Closing the wrist end of a wafer transfer arm's forearm, this part keeps belt dust away from the wafers; 200 a year are needed. Take the wrist axis as origin, x pointing to the forearm's tip, and the forearm's rim as height zero: the rim is 86 mm wide with a round end of 43 mm radius centred at x = 4, has M3 threads for button-head screws at (−43, ±38) and (43, 0), and meets the edge of the next cover, 2 mm thick, at x = −48.25. A hub 54 mm across turns up through the middle, and the hand's bracket sweeps past 4 mm above the rim. Running gaps may be 1.5 mm at most.

It is a flat plate with one large hole, so I cut it by laser from 5052-H32 sheet, counterbore the screw holes and anodise it.

The thickness follows from the sweeping bracket and the screws. Sheet of 3 mm leaves a 1 mm gap under the bracket. A button-head M3 is 1.65 mm high, so counterbores 6.2 mm wide and 1.8 mm deep sink the heads below the surface and leave 1.2 mm under them. In 2 mm sheet only 0.2 mm would be left.

The 56 mm hole gives the hub 1 mm all round. Together the two gaps make a bent path that dust must follow.

The outline is the forearm's own, so the edges line up. Towards the next cover it ends at x = −47.75, which leaves a 0.5 mm seam and lets either cover come off alone. But the seam lies over the belt's room, 67 mm wide there, so left open it would let dust rise straight through. I close it from above with a strip of polyimide tape, 12 mm wide and 100 mm long: 86 mm to cross the covers and 7 mm to fold down each side, because the seam is open over the rim too, right out to both sides. The next cover lies 1 mm lower, so the tape is pressed down into the step, or dust would run along under it. It laps over two of the screw holes and is peeled off before a cover is lifted.

The model, in FreeCAD:

```python
"""Wrist cover. x runs from the forearm's elbow axis, so the wrist axis is at x = 280; z = 0 is the forearm's rim."""

import FreeCAD as App
import Part
from FreeCAD import Vector

LINK = 280  # from the elbow axis to the wrist axis
CLEARANCE = {2.5: 2.9, 3: 3.4, 4: 4.5, 5: 5.5}


def both_sides(*places):
    return [(x, side * y) for x, y in places for side in ((1, -1) if y else (1,))]


FORE_HEAD = 43  # half width
FORE_NOSE = LINK + 4  # centre of the round end
SEAM_X, SEAM_GAP = 232, 0.5  # closed with tape, over the top and down both sides
WRIST_COVER_T = 3
WRIST_COVER_BORE = 56
WRIST_COVER_SCREWS = both_sides((237, 38), (323, 0))
BUTTON_BORE_D, BUTTON_BORE_H = 6.2, 1.8


def wrist_cover_outline():
    seam = SEAM_X + SEAM_GAP / 2
    a = Vector(seam, -FORE_HEAD, 0)
    b = Vector(FORE_NOSE, -FORE_HEAD, 0)
    tip = Vector(FORE_NOSE + FORE_HEAD, 0, 0)
    c = Vector(FORE_NOSE, FORE_HEAD, 0)
    d = Vector(seam, FORE_HEAD, 0)
    return Part.Face(Part.Wire([
        Part.LineSegment(a, b).toShape(),
        Part.Arc(b, tip, c).toShape(),
        Part.LineSegment(c, d).toShape(),
        Part.LineSegment(d, a).toShape(),
    ]))


cover = wrist_cover_outline().extrude(Vector(0, 0, WRIST_COVER_T))
cover = cover.cut(Part.makeCylinder(WRIST_COVER_BORE / 2, WRIST_COVER_T + 2, Vector(LINK, 0, -1)))
for x, y in WRIST_COVER_SCREWS:
    cover = cover.cut(Part.makeCylinder(CLEARANCE[3] / 2, WRIST_COVER_T + 2, Vector(x, y, -1)))
    cover = cover.cut(Part.makeCylinder(BUTTON_BORE_D / 2, BUTTON_BORE_H + 1, Vector(x, y, WRIST_COVER_T - BUTTON_BORE_H)))

result = cover
Part.show(result)
```
